At absorbance 3 only a thousandth of the light reaches a spectrophotometer's detector, so its monochromator sits under a dark hood. Wanted: the hood's top and two ends, 1,000 a year.

Heights are above the base plate.

- Optics inside: 322 mm long, up to 156 mm high. The hood is lowered over them.
- A foam bulkhead, 162.5 mm high when free, needs 1 mm of squeeze under the top.
- Front and rear walls close the sides light-tight, outer faces 150 mm apart. Their feet hold the hood down.
- Alignment through the open ends: at the left, screws lie 11 to 53 mm behind the end's middle, 31 to 131 mm high. At the right the lamp on its post comes out, 75 x 51 mm as it passes.
- Each end is closed by the same hatch, 150 x 153 mm from the base up, with M3 screws 67.5 mm either side of the middle at heights 10, 76 and 146 mm.
- Fixings of a tray hang down to 170 mm.

Every joint in a dark box is a possible leak, so top and ends are one aluminium sheet folded twice. The two upper end edges then need no weld; only the walls are welded in, all round. Alloy 5052 bends and welds well. The sheet is laser-cut, and matt black paint follows the welding.

The hood is 337 mm long outside and 334 mm inside, about 6 mm clear of the optics at each end. The top's inner face lies 161.5 mm above the base: this squeezes the bulkhead by 1 mm and clears the tallest piece, the filter wheel, by 5.5 mm.

Both ends have the same opening, 120 x 133 mm with R8 corners, so one hatch design serves both. It uncovers the adjusting screws at the left and is large enough for the lamp at the right. Around it, 15 mm at the sides and 10 mm below remain for the hatch's seal.

Six 4.2 mm holes in each end take M3 clinch nuts, since 1.5 mm of aluminium is too thin to tap. The ends stop 0.3 mm above the base, so the hood rests on its walls' feet and does not rock.

The part in CadQuery (millimetres):

```python
"""Optics hood. The top and both ends; the walls are TIG-welded in all round, light-tight.

The top's outer face is z = 0; the base plate lies at z = -163.
"""

import cadquery as cq

CLINCH_HOLE = 4.2
HALF = 210
GAP = 0.3
BASE_TOP = 36
HOOD = (-146, 191, 530, 680)
HOOD_TOP = 199
HOOD_T = 1.5
HATCH_SCREWS = [(x, y) for x in (-67.5, 67.5) for y in (10, 76, 146)]
OPENING = (-60, 60, 10, 143)  # in the hood's ends, to the lamp and the adjusters

t, (x0, x1, y0, y1), high = HOOD_T, HOOD, HOOD_TOP - BASE_TOP
end = cq.Workplane("YZ", origin=(x0, (y0 + y1) / 2, -high))

# The top with an end folded down at either side; inner radius t
hood = (
    cq.Workplane("XZ", origin=(0, y1, 0))
    .moveTo(x0, GAP - high)
    .lineTo(x0, -2 * t)
    .tangentArcPoint((x0 + 2 * t, 0), relative=False)
    .lineTo(x1 - 2 * t, 0)
    .tangentArcPoint((x1, -2 * t), relative=False)
    .lineTo(x1, GAP - high)
    .lineTo(x1 - t, GAP - high)
    .lineTo(x1 - t, -2 * t)
    .tangentArcPoint((x1 - 2 * t, -t), relative=False)
    .lineTo(x0 + 2 * t, -t)
    .tangentArcPoint((x0 + t, -2 * t), relative=False)
    .lineTo(x0 + t, GAP - high)
    .close()
    .extrude(y1 - y0)
)

left, right, low, top = OPENING
opening = (
    end.center((left + right) / 2, (low + top) / 2)
    .rect(right - left, top - low)
    .extrude(2 * HALF)
    .edges("|X")
    .fillet(8)
)
screws = end.pushPoints(HATCH_SCREWS).circle(CLINCH_HOLE / 2).extrude(2 * HALF)

result = hood.cut(opening).cut(screws)
```
